- Lower half of a folding rotor arm on a pocket quadcopter; 200,000 a year.
- Datum: ground level on the fold axis; x toward the rotor, z up, in mm.
- Fold post: 5.0 diameter, up to z 8.2, on a 7.4 ring at z 2.95, with a 0.4 radius at its root.
- Upper half: meets at z 8.4. It is 10 wide at the root, 9.4 along the motor, 12.0 at the rotor, and ends at x 52.5. A 1.4 × 5 screw comes down at x 12.7, its plate's underside at z 9.8, at the end of a 3.2 socket. Another goes up at x 49.8 into a 3.1 spigot that ends at z 7.2.
- Motor: 7.0 diameter, x 17.8 to 33.8, axis at z 8.4, 0.83 mN·m at most; foam tape 1.3 thick beneath it. A 3.4 pinion on its shaft reaches x 39.7. Two 0.7 leads run from its back past the root screw, and leave upward on the fold axis.
- Rotor shaft's lower bush: x 43.2, body 2.6 × 1.6, flange seat at z 5.6. The gear above it needs a 10 round room from z 9.4 up; under that only its 3.1 hub and the shaft turn.
- No side cores.

This half is a tray that motor and rotor shaft are laid into from above, so it draws straight out of a two-part mould. It is ABS, with a 1.0 mm floor and 1.1 mm sides. Left solid, the end beside the tip screw would be about 3.5 mm thick, which would sink and slow the cooling. Two 1.4 mm blind holes core it from the seam down to z 4.2, at x 49.4 and 3.3 mm to either side of the middle. They leave 1.0 mm to the outside and to the screw's bore, and 2.4 mm at most where walls meet, which cools in about half the time.

The floor's inner face lies at z 4.0, 0.9 mm under the motor. The 1.3 mm tape is squeezed there and holds the can against its torque. Two saddles of 7.05 mm bore locate the can across the arm, and a cross wall at each end locates it lengthwise, with 0.15 mm of play at either end.

The bush presses into a 2.56 mm bore. At 1.6 mm deep this would have nothing to spare under the bush's body, and a slightly long one would bottom before its flange seats. The bore is therefore 1.8 mm deep, to z 3.8, which leaves 0.8 mm of floor. A 5.2 mm eye turns on the fold post, and its chamfered mouth helps it on and clears the radius at the post's root.

At x 12.7 a 3.1 mm spigot rises past the seam and takes the upper screw. At x 49.8 a 3.2 mm bore receives the other half's spigot, over a 1.2 mm plate for the lower screw. The two spigots line up the halves at both ends.

CAD program (FreeCAD, mm):

```python
"""Arm bottom."""

import math
import FreeCAD as App
import Part
from FreeCAD import Vector

DRAFT = 1.0
RIB_DRAFT = 0.6
WALL = 1.0
INSIDE_R = 0.3
GAP = 0.1
ARM_LENGTH, TIP_X, ARM_WALL = 43.2, 52.5, 1.1
ARM_WIDTH, COLLAR_WIDTH, HOUSING_WIDTH, TIP_WIDTH, TIP_R = 9.4, 10.0, 12.3, 9.4, 4.3
COLLAR_X, FLARE_X = 15.9, 33.0
ARM_BOTTOM_Z = 3.0
AXIS_Z = 8.4
ARM_EDGE_R = 0.7
VENT_WIDTH = 1.1
TIP_VENTS = [(-4.4, 2.9, 90), (-1.2, 3.2, 90), (2.3, 2.5, 47)]  # (x, y from the rotor, heading)
TIP_VENT_DEPTH = 2.0
ROOT_SCREW_X, ROOT_SCREW_Z = 12.7, 11.0
TIP_SCREW_X, TIP_SCREW_Z = 49.8, 6.0
TIP_CORE_X, TIP_CORE_Y, TIP_CORE_D, TIP_CORE_Z = 49.4, 3.3, 1.4, 4.2  # blind holes beside the tip screw, which keep the wall even
SCREW_PLATE = 1.2
SPIGOT_D = 3.1
POST_D = 5.0
POST_TOP_Z = 8.2
MOTOR_D = 7.0
MOTOR_X = 17.8
MOTOR_LENGTH = 16.0
SADDLES_X, SADDLE_PLAY, MOTOR_END_PLAY, MOTOR_END_WALL = (22.06, 32.4), 0.05, 0.15, 1.2
GEAR_ROOM_D = 10.0
BUSH_D = 2.6
BUSH_LENGTH = 1.6
BUSH_SPARE = 0.2  # under the bush's body, so that its flange seats first
LOWER_BUSH_Z = 5.6
SMALL_SCREW = (1.4, 5, 2.7, 1.16)
PILOT = 0.78


def tan(degrees):
    return math.tan(math.radians(degrees))


def flat(points, inset=0.0):
    """A wire in XY through the corners (x, y) or (x, y, radius), counterclockwise, drawn in by the inset."""
    at = [Vector(p[0], p[1], 0) for p in points]
    corners = []
    for i, p in enumerate(points):
        u = (at[i] - at[i - 1]).normalize()
        v = (at[(i + 1) % len(at)] - at[i]).normalize()
        turn = u.cross(v).z
        corner = at[i] + (v - u) * (inset / turn)
        if len(p) > 2:
            r = p[2] - inset if turn > 0 else p[2] + inset
            half = u.getAngle(v) / 2
            middle = corner + (v - u).normalize() * (r / math.cos(half) - r)
            corners.append((corner - u * (r * math.tan(half)), middle, corner + v * (r * math.tan(half))))
        else:
            corners.append((corner,))
    edges = []
    for i, corner in enumerate(corners):
        edges.append(Part.LineSegment(corners[i - 1][-1], corner[0]).toShape())
        if len(corner) > 1:
            edges.append(Part.Arc(*corner).toShape())
    return Part.Wire(edges)


def oblong(x0, x1, y0, y1, inset=0.0):
    return flat([(x0, y0), (x1, y0), (x1, y1), (x0, y1)], inset)


def prism(plan, z0, z1, draft=0.0):
    """A plan, which gives its outline for an inset, drawn from z0 to z1, narrowing by the draft."""
    start = plan(0.0).translated(Vector(0, 0, z0))
    end = plan(abs(z1 - z0) * tan(draft)).translated(Vector(0, 0, z1))
    return Part.makeLoft([start, end], True, True)


def peg(x, y, d, z0, z1, draft=0.0):
    """A round of diameter d at z0, narrowing toward z1 by the draft."""
    base, way, height = Vector(x, y, z0), Vector(0, 0, 1 if z1 > z0 else -1), abs(z1 - z0)
    if draft:
        return Part.makeCone(d / 2, d / 2 - height * tan(draft), height, base, way)
    return Part.makeCylinder(d / 2, height, base, way)


def lead_in(x, y, d, z, way, size=0.3):
    """The chamfer at the mouth of a bore of diameter d, which runs from z up (1) or down (-1)."""
    return peg(x, y, d + 2 * size, z, z + way * (size + GAP), 45)


def arm_plan(inset=0.0):
    """The arm's outline from inside the collar to its tip, at the seam."""
    half = [(COLLAR_X - 2, ARM_WIDTH / 2), (FLARE_X, ARM_WIDTH / 2, 20), (ARM_LENGTH, HOUSING_WIDTH / 2, 12), (TIP_X, TIP_WIDTH / 2, TIP_R)]
    return flat([(p[0], -p[1], *p[2:]) for p in half] + half[::-1], inset)


def collar_plan(inset=0.0, to=COLLAR_X, width=COLLAR_WIDTH):
    r = width / 2 - inset
    x = to - inset
    return Part.Wire([
        Part.Arc(Vector(0, r, 0), Vector(-r, 0, 0), Vector(0, -r, 0)).toShape(),
        Part.LineSegment(Vector(0, -r, 0), Vector(x, -r, 0)).toShape(),
        Part.LineSegment(Vector(x, -r, 0), Vector(x, r, 0)).toShape(),
        Part.LineSegment(Vector(x, r, 0), Vector(0, r, 0)).toShape(),
    ])


def lower_rim(solid, z):
    """The edges that lie in the solid's lowest face, at z."""
    return [e for e in solid.Edges if e.CenterOfMass.z < z + 0.01]


def arm_half(z):
    """The solid outside of an arm, from the seam to z."""
    solids = []
    for plan in (arm_plan, collar_plan):
        solid = prism(plan, AXIS_Z, z, DRAFT)
        rim = [e for e in lower_rim(solid, z)
               if abs(e.CenterOfMass.y) > 1 or not COLLAR_X - 3 < e.CenterOfMass.x < COLLAR_X + 1]
        solids.append(solid.makeFillet(ARM_EDGE_R, rim))
    return solids[0].fuse(solids[1]).removeSplitter()


def arm_room(z, tip_x):
    """The hollow from the seam to z: wire way, motor bed and gear room."""
    width = ARM_WIDTH - 2 * ARM_WALL
    way = prism(lambda inset: collar_plan(inset, ARM_LENGTH, width), AXIS_Z, z, DRAFT)
    gears = peg(ARM_LENGTH, 0, GEAR_ROOM_D, AXIS_Z, z, DRAFT)
    way, gears = [s.makeFillet(INSIDE_R, lower_rim(s, z)) for s in (way, gears)]
    end = prism(lambda inset: oblong(-10, tip_x, -10, 10, inset), AXIS_Z, z, DRAFT)
    return way.fuse(gears).removeSplitter().common(end)


def motor_bed(z):
    """Two saddles round the can, and a cross wall at each of its ends, standing on the floor at z."""
    half, front = ARM_WIDTH / 2 - WALL / 2, MOTOR_X + MOTOR_LENGTH
    can = Part.makeCylinder((MOTOR_D + SADDLE_PLAY) / 2, MOTOR_LENGTH, Vector(MOTOR_X, 0, AXIS_Z), Vector(1, 0, 0))
    bed = []
    for x in SADDLES_X:
        saddle = prism(lambda inset: oblong(x - 0.55, x + 0.55, -half, half, inset), z - GAP, AXIS_Z, RIB_DRAFT)
        bed.append(saddle.cut(can))
    for x0 in (MOTOR_X - MOTOR_END_PLAY - MOTOR_END_WALL, front + MOTOR_END_PLAY):
        bed.append(Part.makeBox(MOTOR_END_WALL, 2 * half, AXIS_Z - 1.8 - (z - GAP), Vector(x0, -half, z - GAP)))
    return bed


def arm_vents(z):
    """The slots in the face at z: three on each edge of the gear housing."""
    slots = []
    for x, y, heading in TIP_VENTS:
        for side in (1, -1):
            slot = Part.makeBox(5, VENT_WIDTH, TIP_VENT_DEPTH + 1, Vector(0, -VENT_WIDTH / 2, 0))
            slot.rotate(Vector(0, 0, 0), Vector(0, 0, 1), side * heading)
            slot.translate(Vector(ARM_LENGTH + x, side * y, z - 1))
            slots.append(slot)
    return slots


def screw_well(x, y, screw, z, face_z):
    """The counterbore that lets a screw's head in from face_z to its seat at z."""
    return peg(x, y, screw[2] + 0.3, z, face_z, -RIB_DRAFT)


def make_arm_bottom():
    floor = ARM_BOTTOM_Z + WALL
    bottom = arm_half(ARM_BOTTOM_Z)
    bottom = bottom.cut(arm_room(floor, TIP_SCREW_X - SPIGOT_D / 2 - WALL))
    # the eye for the hinge post, the motor's bed and the lower bush's seat
    bottom = bottom.fuse(peg(0, 0, 2 * (ARM_WIDTH / 2 - WALL / 2), floor - GAP, POST_TOP_Z - 0.4)).removeSplitter()
    bottom = bottom.cut([peg(0, 0, POST_D + 2 * GAP, ARM_BOTTOM_Z, POST_TOP_Z, RIB_DRAFT),
                         lead_in(0, 0, POST_D + 2 * GAP, ARM_BOTTOM_Z, 1)])
    bottom = bottom.fuse(motor_bed(floor)).removeSplitter()
    bottom = bottom.fuse(peg(ARM_LENGTH, 0, BUSH_D + 2 * WALL, floor - GAP, LOWER_BUSH_Z)).removeSplitter()
    bottom = bottom.cut([peg(ARM_LENGTH, 0, BUSH_D - 0.04, LOWER_BUSH_Z - BUSH_LENGTH - BUSH_SPARE, LOWER_BUSH_Z),
                         lead_in(ARM_LENGTH, 0, BUSH_D - 0.04, LOWER_BUSH_Z, -1, 0.15)])
    # root screw's spigot and pilot, tip screw's well
    bottom = bottom.fuse(peg(ROOT_SCREW_X, 0, SPIGOT_D, ROOT_SCREW_Z - SCREW_PLATE, floor - GAP, -RIB_DRAFT)).removeSplitter()
    bottom = bottom.cut(peg(ROOT_SCREW_X, 0, round(PILOT * SMALL_SCREW[0], 1), ROOT_SCREW_Z, ROOT_SCREW_Z - SMALL_SCREW[1] - 0.7))
    seat = TIP_SCREW_Z + SCREW_PLATE
    bottom = bottom.cut([screw_well(TIP_SCREW_X, 0, SMALL_SCREW, TIP_SCREW_Z, ARM_BOTTOM_Z),
                         peg(TIP_SCREW_X, 0, SMALL_SCREW[0] + 0.2, TIP_SCREW_Z, seat),
                         peg(TIP_SCREW_X, 0, SPIGOT_D + GAP, seat, AXIS_Z)])
    bottom = bottom.cut([peg(TIP_CORE_X, side * TIP_CORE_Y, TIP_CORE_D, AXIS_Z, TIP_CORE_Z, DRAFT) for side in (1, -1)])
    bottom = bottom.cut(arm_vents(ARM_BOTTOM_Z))
    return bottom.removeSplitter()


result = make_arm_bottom()
Part.show(result)
```
